On the back of a rehabilitation glove, a small housing covers the box that shares air between five digits; this is its lower half. Take the origin at its centre in the plane of the tubes, x across the hand, y to the fingers, z away from the hand. Tubes of 6 mm leave forward at x = ±7.5 and ±22.5 and backward at x = ±4.5. The air box, 54 × 11 mm, reaches down to z = −6.7 and is fixed there. A cover closes from above, with 4.4 mm bosses at (±20, −10) that end at z = −1.5 and take 2.2 × 6.5 mm thread-forming screws. Below lies a cloth pad, through which the part is held to the glove at (0, 14.5), (15, 11.5) and (29, 9) on a left hand, and at the mirrored spots on a right. The rear hose may be tugged with 30 N. We need 40,000 a year.

One moulding should serve both hands, so the outline is symmetric and the floor has five pairs of 1.6 mm holes, 4 mm apart. Thread goes through three pairs on either hand.

It is an ABS tray 8.5 mm deep with 1.8 mm walls, and its sides lean 3° so that it leaves a plain open-and-shut mould. The tubes lie in half-round mouths on the rim. The four front mouths are 6.4 mm and leave the tubes free. The two rear ones are 5.5 mm and squeeze a 6 mm tube, so that a light tug on the hose reaches the housing before the barbs inside. A hard one does not stop there. The mouth is 3.3 mm long and presses on a 4 × 6 mm polyurethane hose (modulus 10 MPa) with some 0.4 MPa, which at a friction of 0.5 holds π × 5.5 × 3.3 × 0.4 × 0.5 = 11 N, and less as the pull thins the hose. At 30 N the hose slips in the mouth and its barb must hold nearly all. The barb alone holds some 30 N, which leaves no reserve, so the hose needs a 2.5 mm cable tie round it behind the barb's shoulder, with the tie's head turned to the near side wall.

The screws enter from below, in wells cored from outside, which keeps the visible cover free of heads. Each head bears on 1.5 mm of plastic and leaves 5 mm of thread in the cover's boss. The outer bottom edge is rounded to 3.5 mm, since it lies over the hand.

CAD program (CadQuery, mm):

```python
"""Manifold base."""

import math
import cadquery as cq

DRAFT = 1


def pattern(corners):
    """A closed outline from its corners (u, v, radius)."""
    outline, spots = cq.Workplane("XY"), [cq.Vector(u, v) for u, v, _ in corners]
    for k, spot in enumerate(spots):
        a, b = (spots[k - 1] - spot).normalized(), (spots[(k + 1) % len(spots)] - spot).normalized()
        radius, half = corners[k][2], a.getAngle(b) / 2
        start, end = spot + a * (radius / math.tan(half)), spot + b * (radius / math.tan(half))
        middle = spot + (a + b).normalized() * (radius * (1 / math.sin(half) - 1))
        outline = outline.lineTo(start.x, start.y) if k else outline.moveTo(start.x, start.y)
        outline = outline.threePointArc((middle.x, middle.y), (end.x, end.y))
    return outline.close()


def symmetric(half):
    return pattern([*[(-u, *rest) for u, *rest in half], *half[::-1]])


def post(spots, z, d, height, draft=0.5):
    """Round posts, or the steel that cores holes: d across at z, growing over height."""
    return cq.Workplane("XY", origin=(0, 0, z)).pushPoints(spots).circle(d / 2).extrude(height, taper=-draft)


TACK_D = 1.6
TUBE_D = 6
MANIFOLD_HALF = [(12, 21, 80), (38, 16, 13), (30, -16, 19), (8, -21, 40)]
MANIFOLD_WALL = 1.8
BASE_H = 8.5
OUTLET_PITCH, REAR_PITCH = 15, 9
OUTLETS = [OUTLET_PITCH * k for k in (1.5, 0.5, -0.5, -1.5)]  # index to little on a left hand, little to index on a right
PORT_D, PORT_REACH, HOSE_GRIP = 9, 22.5, 5.5  # the two rear mouths grip their tubes, to keep a light pull off the barbs
MANIFOLD_SCREWS = [(s * 20, -10) for s in (1, -1)]
SMALL_SCREW = (2.2, 6.5, 4.2, 1.8)


def ports():
    """x and reach of each tube's mouth in the manifold's wall."""
    return [(x, PORT_REACH - 2 * (abs(x) > OUTLET_PITCH)) for x in OUTLETS] + [(s * REAR_PITCH / 2, -PORT_REACH) for s in (1, -1)]


def manifold_body(height, edge, inset=0.0):
    """The manifold's base, down from its parting."""
    outline = symmetric(MANIFOLD_HALF)
    if inset:
        outline = outline.offset2D(-inset)
    return outline.extrude(-(height - inset), taper=3).faces("<Z").edges().fillet(edge - inset)


def manifold_half(height, edge):
    half, room = manifold_body(height, edge), manifold_body(height, edge, MANIFOLD_WALL)
    for x, reach in ports():
        half = half.union(
            cq.Workplane("XZ", origin=(x, reach, 0))
            .circle(PORT_D / 2 + 0.3 * (reach < 0))
            .extrude(math.copysign(8, reach))
        )
    half = half.cut(cq.Workplane("XY").box(100, 60, 10, centered=(True, True, False))).cut(room)
    for x, reach in ports():
        half = half.cut(
            cq.Workplane("XZ", origin=(x, reach, 0))
            .circle((HOSE_GRIP if reach < 0 else TUBE_D + 0.4) / 2)
            .extrude(10, both=True)
        )
    return half


MANIFOLD_SEAT, TACK_PITCH = -1.5, 4
MANIFOLD_TACKS = [(0, 14.5), (15, 11.5), (29, 9)]  # and their mirror images: pairs of holes between and beside the tubes; three pairs are sewn through the pad to the glove

half, floor = manifold_half(BASE_H, 3.5), -BASE_H + MANIFOLD_WALL
wells = post(MANIFOLD_SCREWS, MANIFOLD_SEAT + 0.8, 7, floor - MANIFOLD_SEAT - 1.3, DRAFT)
holes = [post(MANIFOLD_SCREWS, MANIFOLD_SEAT - 1.5, 4.7, -BASE_H, DRAFT), post(MANIFOLD_SCREWS, 0, SMALL_SCREW[0] + 0.3, -4, 0),
         post(MANIFOLD_SCREWS, MANIFOLD_SEAT, 4.7, 1, 3),
         post(sorted({(s * x, y + k * TACK_PITCH / 2) for x, y in MANIFOLD_TACKS for s in (1, -1) for k in (1, -1)}), -BASE_H, TACK_D, MANIFOLD_WALL + 1, DRAFT)]
base = half.union(wells)
for hole in holes:
    base = base.cut(hole)

result = base
```
